Ice cream freezes on the wall of a chilled steel cylinder, and a rotating beater carries blades that take it off. Each kiosk has three; design one for 720 a year.

- Cylinder: bore 100 mm, honed; 200 rpm.
- Seat: two radial 5 mm pins, 11 mm apart along the axis. They stand on a ring of 35 mm radius and end at radius 45.
- Round each pin, a soft cushion 5 mm high when free pushes the blade outward. It should be about 4 high in use.
- Blades follow each other every 60 mm along the axis, at different angles, and must leave no unswept band between them.
- Stay within 20° of the pins on either side.
- Load: the beater's 24 N m, shared by three edges at the wall, is 160 N each.
- Food contact, well below freezing; lifts off by hand for washing; must not score the wall.

A blade that rubs on honed steel should be the part that wears. Acetal is softer than the wall and suits food and cold. I mill the profile on end and drill it.

The foot lies at radius 39, which presses each cushion from 5 to 4 mm. The back lies at 45, level with the pin ends. Holes of 5.3 and 6.3 mm leave 0.3 of play on their pins, so the blade floats and follows the bore, and lifts off without tools.

The edge leads the pins by 15° and touches the wall. Behind it the heel falls back by 0.1 mm, so the front edge does the cutting. Mix that piles up under the sloping front face presses the edge harder against the wall.

With two equal holes the blade would be alike end for end, and after a wash it would also go on the pins back to front. The mix would then push it off the wall, and the ice would stay on. So one hole is 6.3 mm, for a 6 mm pin. On a blade put on back to front, the 5.3 mm hole stops on that pin, and the beater won't go into the cylinder. I ask the beater's designer to make the pin nearer the outlet 6 mm thick at each blade, with its hole in the ring and its cushion's bore to match. Inside out the blade still goes on, but then its edge plainly points at the shaft.

At 64 mm long, each blade overlaps the next by 4. The two pins share 160 N over 6 mm of depth, and the thinner one presses harder: 80 / (5 × 6) = 2.7 MPa on average. The load acts at the wall, 50 − 42 × cos 15° = 9.4 mm from the middle of the holes, so it also tips the blade, with 80 × 9.4 = 750 N mm a pin. If the wall and the cushions took none of that, the ends of the smaller hole would bear 6 × 750 / (5 × 6²) = 25 MPa more, about 28 in all. Acetal yields at about 65, so it holds.

The model, in build123d:

```python
"""Scraper. Floats on two pins. Silicone springs set its edge on the wall, and the mix under its raked face presses it harder."""

import math
from dataclasses import dataclass
from build123d import *

BARREL_BORE = 100
BEATER_RING = 70
X = Vector(1, 0, 0)
CUT = Mode.SUBTRACT


def sin(degrees):
    return math.sin(math.radians(degrees))


def cos(degrees):
    return math.cos(math.radians(degrees))


def polar(radius, angle, z=0):
    return Vector(radius * cos(angle), radius * sin(angle), z)


def both(size, middle=0):
    return (middle - size / 2, middle + size / 2)


def outline(points):
    """A sketch through corners (u, v); a third number rounds the corner, or chamfers it if it is negative."""
    plain = [tuple(p[:2]) for p in points]
    if sum(a[0] * b[1] - a[1] * b[0] for a, b in zip(plain, plain[1:] + plain[:1])) < 0:
        plain.reverse()
    with BuildSketch() as sketch:
        Polygon(*plain, align=None)
        for u, v, size in (p for p in points if len(p) > 2 and p[2]):
            corner = sketch.vertices().sort_by_distance((u, v, 0))[0]
            fillet(corner, size) if size > 0 else chamfer(corner, -size)
    return sketch.sketch


def prism(sketch, start, end, plane=Plane.XY, mode=Mode.ADD):
    extrude(plane.offset(start) * sketch, end - start, dir=plane.z_dir, mode=mode)


def frame_at(origin, z_dir, x_dir=None):
    return Location(Plane(origin=origin, x_dir=x_dir, z_dir=z_dir))


@dataclass(frozen=True)
class Bore:
    """A hole: its mouth, its direction, and its diameter and depth."""
    at: Vector
    along: Vector
    d: float
    depth: float
    blind: bool = False
    tap: int = 0
    thread: float = 0
    sink: float = 0
    ream: bool = False


def hole(at, along, d, depth, blind=False, ream=False):
    return Bore(Vector(at), along, d, depth, blind, ream=ream)


def radial(kind, radius, z, angles, *sizes, **more):
    return [kind(polar(radius, a, z), -polar(1, a), *sizes, **more) for a in angles]


def drill(holes):
    """Cuts holes, with their threads at the major diameter, their countersinks and their drill points."""
    cutters = []
    for h in holes:
        r, wide = h.d / 2, (h.tap or h.d) / 2
        mouth = [(h.sink / 2, -0.2), (h.sink / 2, 0), (wide, h.sink / 2 - wide)] if h.sink else [(wide, -0.2)]
        if h.blind:
            floor = [(wide, h.thread), (r, h.thread)] * bool(h.tap) + [(r, h.depth), (0, h.depth + 0.6 * r)]
        else:
            floor = [(wide, h.depth + 0.2), (0, h.depth + 0.2)]
        face = Face(Wire.make_polygon([(u, 0, v) for u, v in [(0, -0.2), *mouth, *floor]]))
        cutters.append(frame_at(h.at, h.along) * Solid.revolve(face, 360, Axis.Z))
    add(cutters, mode=CUT)


RING_WALL = 4
BEATER_PIN = (5, 14)
PIN_SIZES = (BEATER_PIN[0], 6)  # the pin nearer the outlet is thicker, so that the blade can't go on back to front
RING_PINS = [h for z, d in zip(both(11), PIN_SIZES) for h in radial(hole, BEATER_RING / 2, z, [0], d - 0.02, RING_WALL + 0.2, ream=True)]
SCRAPER_FOOT, SCRAPER_BACK, SCRAPER_L = 39, 45, 64
SCRAPER_HOLES = [hole((SCRAPER_FOOT, 0, h.at.Z), X, d + 0.3, SCRAPER_BACK - SCRAPER_FOOT) for h, d in zip(RING_PINS, PIN_SIZES)]

edge, heel = polar(BARREL_BORE / 2 - 0.01, 15), polar(BARREL_BORE / 2 - 0.1, 13.2)
with BuildPart() as blade:
    prism(outline([(SCRAPER_FOOT, -8, 1), (SCRAPER_BACK, -8, 1), (SCRAPER_BACK, 4.8, 5), (heel.X, heel.Y), (edge.X, edge.Y), (SCRAPER_FOOT, 7, 2)]), *both(SCRAPER_L))
    drill(SCRAPER_HOLES)

result = blade.part
```
